A toy quadcopter's folding arm splits into two halves round its motor; this is the upper one. Datum: pivot axis, x along the arm, floor z = 0; mm.

- Lower half: seam z 15.6; beam 4.6 wide, pod 7.4 across. Sleeve on the pivot: radius 2.25 at z 13.8, 0.5° draft, top z 18.7. Sprung bar: 4.1 beyond the motor axis, underside z 17.2, 2.6 clear between its legs.
- Motor: 6 across, axis x 15, top z 23; loses at least 0.34 W as heat. Propeller above z 24.1.
- Frame: face over the hub at z 18.9; wall round it of radius 4.2 with V notches to 4.5, at 200° and 315° from the open arm, z 12.8 to 13.7.
- It must click into both and hold against 0.8 mN·m.
- Two 0.5 leads in the beam, z 13.8 to 14.8, must stay down.
- Straight-opening mould; 400,000 a year.

The click needs a spring, so the part is moulded in PA6, which bends repeatedly and slides dry on the frame. A finger hangs from the hub's 1 mm roof, tapering from 0.8 to 0.6 mm. Its nose reaches radius 4.65 mm and lifts 0.45 mm to pass the wall: 1.5 × 0.8 × 0.45/4.25² = 3% strain. Flanks of 40° let a hand push it out, at an estimated 11 mN·m. A bevel under the nose lets the frame close over it.

Round the motor, four fingers stand between four 2.9 mm windows that let out heat. The windows are open at the top, so the mould draws straight. A ring joins the fingers over the motor, and four ribs grip the can.

A lug reaches 4.43 mm from the motor axis to catch the lower half's bar. A web across the beam has a tongue down to z 14.9, just above the leads.

CAD program (CadQuery, mm):

```python
"""Arm top."""

import math
import cadquery as cq

REACH = 15
WALL = 0.9
DRAFT = 1
SHUT_DRAFT = 3
RING_LOW = 18.9
POST_DRAFT = 0.5
RIM_LOW = 12.8
ARM_WALL = 0.7
ARM_SEAM = 15.6
END_PLAY = 0.1
HUB_R = 4
HUB_TOP = RING_LOW - END_PLAY
HUB_ROOF = 1  # stiff, for the finger that hangs from it
SLEEVE_R = 2.25
SLEEVE_FOOT_TOP = 13.8
PILOT_PLAY = 0.04
BEAM_W, BEAM_TOP = 4.6, 18.2
DIMPLE_AT, DIMPLE_D, DIMPLE_DEPTH = 7.3, 0.8, 0.1
POD_R = 3.7
POD_TOP = 23.9
POD_TOP_R = 3.5  # fingers thick enough to fill
POD_RING_R, POD_RING_BORE_R, POD_RING_TOP = 2.75, 2.1, 23.8
WINDOW_W, WINDOW_SILL, WINDOW_R, WINDOW_EDGE = 2.9, 19.8, 0.7, 0.15
LOOP_TOP = 18.3
LOOP_EYE_TOP = 17.2
LUG_W, LUG_R, LUG_PLAY = 2.4, 4.43, 0.1
FORK_T = 0.6
KEEPER_AT = 7.3
INSIDE_R, LEAD_IN = 0.25, 0.25
FINGER_FROM, FINGER_TO, FINGER_SLIT = 181, 225, 14  # the detent's spring, in degrees round the hub
FINGER_ROOT, FINGER_TIP, FINGER_LOW = 0.8, 0.6, 13.05
NOSE_AT = 200
NOSE_R = 4.65
NOSE_TIP = 0.2
NOSE_FLANK = 40
NOSE_LEAD = 0.25
NOSE_RISE = 0.4
MOTOR_D = 6
MOTOR_TOP = 23
MOTOR_PLAY, MOTOR_END_PLAY = 0.1, 0.1
MOTOR_GRIP = 0.09
GRIP_W = 1
GRIP_TOP_L = 4
LEAD_D = 0.5
LEDGE = RIM_LOW + WALL
LEADS_Z = LEDGE + 0.62


def lean(height, degrees=DRAFT):
    return height * math.tan(math.radians(degrees))


def spun(body, angle):
    return body.rotate((0, 0, 0), (0, 0, 1), angle)


def oblong(x0, x1, y0, y1, z0, z1, taper=0):
    """A block on the rectangle at z0 that narrows towards z1."""
    base = cq.Workplane("XY", origin=((x0 + x1) / 2, (y0 + y1) / 2, z0)).rect(x1 - x0, y1 - y0)
    return base.extrude(z1 - z0, taper=taper) if taper else base.extrude(z1 - z0)


def turned(*profile, start=0, end=360):
    """A solid of revolution about z from corners (radius, z)."""
    solid = cq.Workplane("XZ").polyline(profile).close().revolve(end - start, (0, 0, 0), (0, 1, 0))
    return spun(solid, start) if start else solid


def drum(radius, z0, z1, draft=0, start=0, end=360):
    """A cylinder that narrows from z0 to z1."""
    return turned((0, z0), (radius, z0), (radius - lean(abs(z1 - z0), draft), z1), (0, z1), start=start, end=end)


def nose_section(back=0):
    tip, root = NOSE_R - back, HUB_R - 0.2
    half = NOSE_TIP / 2 + lean(tip - root, 90 - NOSE_FLANK)
    return [(root, -half), (tip, -NOSE_TIP / 2), (tip, NOSE_TIP / 2), (root, half)]


def detent_nose(angle, top):
    """A wedge that points away from the pivot; tip and flanks are bevelled below, so that the closing shell bends the finger in."""
    full = FINGER_LOW + NOSE_RISE
    bevel = (
        cq.Workplane("XY", origin=(0, 0, FINGER_LOW))
        .polyline(nose_section(NOSE_LEAD)).close()
        .workplane(offset=NOSE_RISE)
        .polyline(nose_section()).close()
        .loft(ruled=True)
    )
    wedge = cq.Workplane("XY", origin=(0, 0, full)).polyline(nose_section()).close().extrude(top - full)
    return spun(bevel.union(wedge), angle)


def channel(to_z):
    """The leads' way along the beam, from the arm's seam to to_z."""
    half = BEAM_W / 2 - ARM_WALL
    return oblong(0, REACH, -half, half, ARM_SEAM, to_z, DRAFT).faces(">Z").edges("|X").fillet(INSIDE_R)


def crush_rib(end, length):
    """Stands in the motor's bore from one end of the can, with a ramp at its other end."""
    crest, start, ramp = (MOTOR_D - MOTOR_GRIP) / 2, end + length, math.copysign(1, length)
    return (
        cq.Workplane("XZ")
        .polyline([(crest, end), (POD_R, end), (POD_R, start), ((MOTOR_D + MOTOR_PLAY) / 2 + 0.07, start), (crest, start - ramp)])
        .close()
        .extrude(GRIP_W / 2, both=True)
    )


def arm_top_room():
    roof = HUB_TOP - HUB_ROOF
    pilot_r = SLEEVE_R - lean(roof - SLEEVE_FOOT_TOP, POST_DRAFT) + PILOT_PLAY / 2
    slit_w = lean(HUB_R - FINGER_TIP, FINGER_SLIT)
    slit_top = slit_w / 2 - lean(roof - FINGER_LOW, POST_DRAFT)
    slit = (
        cq.Workplane("YZ")
        .polyline([(-slit_w / 2, FINGER_LOW), (slit_w / 2, FINGER_LOW), (slit_top, roof), (-slit_top, roof)])
        .close()
        .extrude(HUB_R + 0.15)
        .faces(">Z").edges("|X").fillet(slit_w / 2 - 0.08)
    )
    # the hub's hollow is the back of the tapered finger
    hollow = (
        turned((0, FINGER_LOW), (HUB_R - FINGER_TIP, FINGER_LOW), (HUB_R - FINGER_ROOT, roof), (0, roof))
        .faces(">Z").edges().fillet(0.4)
    )
    pilot = turned((0, roof), (pilot_r + LEAD_IN, roof), (pilot_r, roof + LEAD_IN), (pilot_r, HUB_TOP), (0, HUB_TOP))
    motor = drum((MOTOR_D + MOTOR_PLAY) / 2 + 0.06, ARM_SEAM, MOTOR_TOP + MOTOR_END_PLAY, 0.5)
    rib = crush_rib(MOTOR_TOP + MOTOR_END_PLAY, -GRIP_TOP_L)
    for angle in (0, 90, 180, 270):
        motor = motor.cut(spun(rib, angle))
    return (
        channel(BEAM_TOP - ARM_WALL)
        .union(hollow)
        .union(pilot)
        .union(spun(slit, FINGER_FROM - FINGER_SLIT / 2))
        .union(spun(slit, FINGER_TO + FINGER_SLIT / 2))
        .union(motor.translate((REACH, 0, 0)))
    )


def pod_windows():
    """Four windows that are open to the top, outside the ring over the motor."""
    top = WINDOW_W / 2
    sill = top - lean(POD_TOP - WINDOW_SILL)
    window = (
        cq.Workplane("YZ")
        .polyline([(-sill, WINDOW_SILL), (sill, WINDOW_SILL), (top, POD_TOP), (-top, POD_TOP)])
        .close()
        .extrude(POD_R + 0.5)
        .faces("<Z").edges("|X").fillet(WINDOW_R)
        .cut(drum(POD_RING_R, POD_TOP, WINDOW_SILL, -SHUT_DRAFT))
    )
    windows = spun(window, 45)
    for angle in (135, 225, 315):
        windows = windows.union(spun(window, angle))
    return windows.translate((REACH, 0, 0))


def on_window_rim(edge):
    """The curved edges of the windows on the outside of the pod."""
    middle = edge.positionAt(0.5)
    return (
        edge.geomType() != "LINE"
        and WINDOW_SILL - 0.1 <= middle.z <= MOTOR_TOP
        and math.hypot(middle.x - REACH, middle.y) > POD_TOP_R
    )


keeper_half, keeper_low = BEAM_W / 2 - ARM_WALL - 0.1, LEADS_Z + LEAD_D + 0.05
lug = drum(LUG_R, ARM_SEAM, LOOP_EYE_TOP - LUG_PLAY, DRAFT).intersect(
    oblong(0, 2 * LUG_R, -LUG_W / 2, LUG_W / 2, ARM_SEAM, LOOP_TOP, DRAFT)
)
pod = turned(
    (0, ARM_SEAM), (POD_R, ARM_SEAM), (POD_R - 0.05, WINDOW_SILL - 0.3), (POD_TOP_R, POD_TOP - 0.3), (POD_TOP_R - 0.25, POD_TOP),
    (POD_RING_R - 0.1, POD_TOP), (POD_RING_R - 0.25, POD_RING_TOP), (0, POD_RING_TOP),
)

arm = (
    drum(HUB_R, ARM_SEAM, HUB_TOP, DRAFT)
    .union(oblong(0, REACH, -BEAM_W / 2, BEAM_W / 2, ARM_SEAM, BEAM_TOP, DRAFT))
    .union(pod.translate((REACH, 0, 0)))
    .cut(drum(POD_RING_BORE_R, POD_TOP, MOTOR_TOP, DRAFT).translate((REACH, 0, 0)))
    .union(lug.translate((REACH, 0, 0)))
)
# detent finger and its nose
arm = (
    arm.union(drum(HUB_R, ARM_SEAM, FINGER_LOW, start=FINGER_FROM - FINGER_SLIT / 2, end=FINGER_TO + FINGER_SLIT / 2))
    .union(detent_nose(NOSE_AT, LEDGE))
    .cut(arm_top_room())
    .cut(pod_windows())
)
arm = arm.edges().filter(on_window_rim).fillet(WINDOW_EDGE)
# keeper: a web across the channel, with a tongue that reaches down to the leads
keeper_from, keeper_to = KEEPER_AT - FORK_T / 2, KEEPER_AT + FORK_T / 2
arm = (
    arm.union(oblong(keeper_from, keeper_to, ARM_WALL / 2 - BEAM_W / 2, BEAM_W / 2 - ARM_WALL / 2, ARM_SEAM, BEAM_TOP - ARM_WALL))
    .union(oblong(keeper_from, keeper_to, -keeper_half, keeper_half, ARM_SEAM, keeper_low, SHUT_DRAFT))
    .cut(cq.Workplane("XY", origin=(DIMPLE_AT, 0, BEAM_TOP)).circle(DIMPLE_D / 2).extrude(-DIMPLE_DEPTH))
)

result = arm
```
